Stiff grease (NLGI 2, down to 0 °C) won't drop into the suction holes of our twenty-outlet grease pump. We need a vane that sweeps round the pump chamber and presses it down onto them.

It rides on an eccentric that turns at 35 rpm, anticlockwise from above. Heights count from the eccentric's top face, radii from the shaft's axis.

- **Eccentric:** two M5 threads at x 19, y ±14.
- **Shaft:** 30 across, passing up through the vane. A circlip groove starts at height 3.3.
- **Suction holes:** they open upward at radius 91, 9.8 below the face.
- **Return ring:** orbits out to radius 68, only 0.8 below the face.
- **Chamber:** wall at radius 94.5, fixed plate above at height 25.7.

We build 300 pumps a year, with one vane in each.

The vane has to turn a sweeping motion into a downward push, so each arm carries a flap on its leading edge, bent up at 40°. Grease that meets the flap is forced under it, toward the holes.

It is laser-cut from 3 mm S235, folded on the brake and zinc-plated. At 300 a year that needs no tooling. Both flaps go upward, because the return ring runs 0.8 below the flat underside.

- **Thickness 3:** leaves 0.3 below the circlip groove, so the ring still goes in over sheet that is a little thick.
- **Reach:** the body is 156 x 52. The flaps' outer corners reach radius 90, which leaves 4 to the wall, and their tops stay 10 below the fixed plate.
- **Bends:** they start 27.8 from the centre line, outside the body's edge at 26, so the blank needs no relief cuts.
- **Holes:** 30.5 for the shaft, and two of 5.5 for the screws that drive it.

CAD program (FreeCAD, mm):

```python
"""Feed vane. Its leading edges are bent up, so that it presses the grease down onto the suction holes."""

import FreeCAD as App
import Part
from FreeCAD import Vector
from math import cos, radians, sin, tan

X = Vector(1, 0, 0)
Z = Vector(0, 0, 1)
CLEARANCE = {4: 4.5, 5: 5.5, 6: 6.6, 8: 9}
SHAFT_D = 30
VANE_L, VANE_W, VANE_T, VANE_BORE = 156, 52, 3, SHAFT_D + 0.5
VANE_BEND_Y, VANE_FLAP, VANE_FLAP_FROM, VANE_RISE = 30, 20, 36, 40
VANE_SCREWS = [(19, 14), (19, -14)]


def folded(start, bend, tip, t, radius):
    """Outline of a sheet t thick that lies above the line through start, bend and tip, bent up with that inner radius."""
    rise = (tip - bend).getAngle(bend - start)
    outer = radius + t
    centre = bend + Vector(0, -outer * tan(rise / 2), outer)

    def on_bend(r, angle):
        return centre + Vector(0, r * sin(angle), -r * cos(angle))

    near = [on_bend(outer, a) for a in (0, rise / 2, rise)]
    far = [on_bend(radius, a) for a in (rise, rise / 2, 0)]
    tip_far = tip + Vector(0, -t * sin(rise), t * cos(rise))
    start_far = start + Vector(0, 0, t)
    edges = [
        Part.LineSegment(start, near[0]),
        Part.Arc(*near),
        Part.LineSegment(near[2], tip),
        Part.LineSegment(tip, tip_far),
        Part.LineSegment(tip_far, far[0]),
        Part.Arc(*far),
        Part.LineSegment(far[2], start_far),
        Part.LineSegment(start_far, start),
    ]
    return Part.Face(Part.Wire([e.toShape() for e in edges]))


def rod(d, z0, z1, x=0, y=0):
    return Part.makeCylinder(d / 2, z1 - z0, Vector(x, y, z0))


def slab(w, h, z0, z1):
    return Part.makeBox(w, h, z1 - z0, Vector(-w / 2, -h / 2, z0))


VANE_WING = [
    Vector(VANE_FLAP_FROM, 0, 0),
    Vector(VANE_FLAP_FROM, VANE_BEND_Y, 0),
    Vector(VANE_FLAP_FROM, VANE_BEND_Y + VANE_FLAP * cos(radians(VANE_RISE)), VANE_FLAP * sin(radians(VANE_RISE))),
]

wing = folded(*VANE_WING, VANE_T, VANE_T).extrude(X * (VANE_L / 2 - VANE_FLAP_FROM))

vane = slab(VANE_L, VANE_W, 0, VANE_T)
vane = vane.multiFuse([wing, wing.rotated(Vector(0, 0, 0), Z, 180)]).removeSplitter()
vane = vane.cut(rod(VANE_BORE, 0, VANE_T))
for x, y in VANE_SCREWS:
    vane = vane.cut(rod(CLEARANCE[5], 0, VANE_T, x, y))

result = vane
Part.show(result)
```
